A 6 mm steel rod slides in the 8.6 mm bore of a plastic sleeve, and its end must be guided there without rattle and kept from pulling out. With the leg at its shortest, measure up from the rod's tip. The bore's floor is at 2 mm, sloping up by 0.66 mm from a 6.4 mm hole to the bore's wall. The underside of a clamp is at 101 mm. The rod must have 80 mm of travel, stopping on the floor one way and on the clamp the other. A spring pin, 2 mm thick and 8 mm long, crosses the rod at 10 mm. Expect up to about 110 N sideways with the leg at its longest, 50 N against a stop, and rain. 40,000 pieces a year are wanted.

The stops set the length: 101 − 2 − 80 = 19 mm. One bush of that length is guide and both stops, and being long it keeps the rod from tilting. Acetal slides well on the sleeve when wet, and it moulds closely.

The outside is 8.45 mm, which leaves 0.15 mm in the bore. The inside is 6.06 mm at the lower end, where the rod bears, and opens upward by draft so the core comes out. A 2.1 mm cross hole, 8 mm up, takes the pin, whose ends stay below the surface.

The lower edge is bevelled to match the sloping floor, so it lands on a face and not on a corner. Two flats, 8.2 mm apart, carry the mould's parting line. Each has a 0.4 mm pocket, and one of these hides the gate. Neither flash nor gate mark can then scrape the sleeve.

The part in FreeCAD (millimetres):

```python
"""Guide bush. Its lower edge is bevelled to suit the floor of the sleeve's bore; two flats take the parting line and the gate. Z is 0 at its lower end, 2 mm above the rod's tip."""

import math
import FreeCAD as App
import Part
from FreeCAD import Vector

LENGTH_TRAVEL = 80
DRAFT = 1
PLAY = 0.2  # the cross hole is wider than the pin by half of this
GUIDE_D = 8.45
GUIDE_BORE = 6.06
GUIDE_FLAT = 4.1
GUIDE_GATE_Z, GUIDE_GATE_L, GUIDE_GATE_DEPTH = 4.5, 3, 0.4  # a pocket in each flat keeps the gate's vestige off the sleeve's bore
CROSS_PIN_D = 2
CROSS_PIN_Z = 10
SLEEVE_L = 105
SLEEVE_BORE, SLEEVE_VENT_D, BORE_FLOOR = 8.6, 6.4, 2
CONE_L = 4
COLLET_Z = SLEEVE_L - CONE_L
GUIDE_L = COLLET_Z - LENGTH_TRAVEL - BORE_FLOOR
FLOOR_RISE = 0.3 * (SLEEVE_BORE - SLEEVE_VENT_D)  # the drill's point


def guide_core():
    """The bore is closest at its lower end, where the rod bears."""
    return Part.makeCone(GUIDE_BORE / 2, GUIDE_BORE / 2 + GUIDE_L * math.tan(math.radians(DRAFT / 2)), GUIDE_L)


bevel_h = FLOOR_RISE * (GUIDE_D - SLEEVE_VENT_D) / (SLEEVE_BORE - SLEEVE_VENT_D)
part = Part.makeCone(SLEEVE_VENT_D / 2, GUIDE_D / 2, bevel_h)
part = part.fuse(Part.makeCylinder(GUIDE_D / 2, GUIDE_L - bevel_h, Vector(0, 0, bevel_h)))
part = part.common(Part.makeBox(2 * GUIDE_D, 2 * GUIDE_FLAT, 3 * GUIDE_L, Vector(-GUIDE_D, -GUIDE_FLAT, -GUIDE_L)))
for way in (1, -1):
    corner = Vector(-GUIDE_D / 2, way * GUIDE_FLAT - GUIDE_GATE_DEPTH, GUIDE_GATE_Z - GUIDE_GATE_L / 2)
    part = part.cut(Part.makeBox(GUIDE_D, 2 * GUIDE_GATE_DEPTH, GUIDE_GATE_L, corner))
part = part.cut(guide_core())
part = part.cut(Part.makeCylinder((CROSS_PIN_D + PLAY / 2) / 2, 2 * GUIDE_D, Vector(-GUIDE_D, 0, CROSS_PIN_Z - BORE_FLOOR), Vector(1, 0, 0)))

result = part.removeSplitter()
Part.show(result)
```
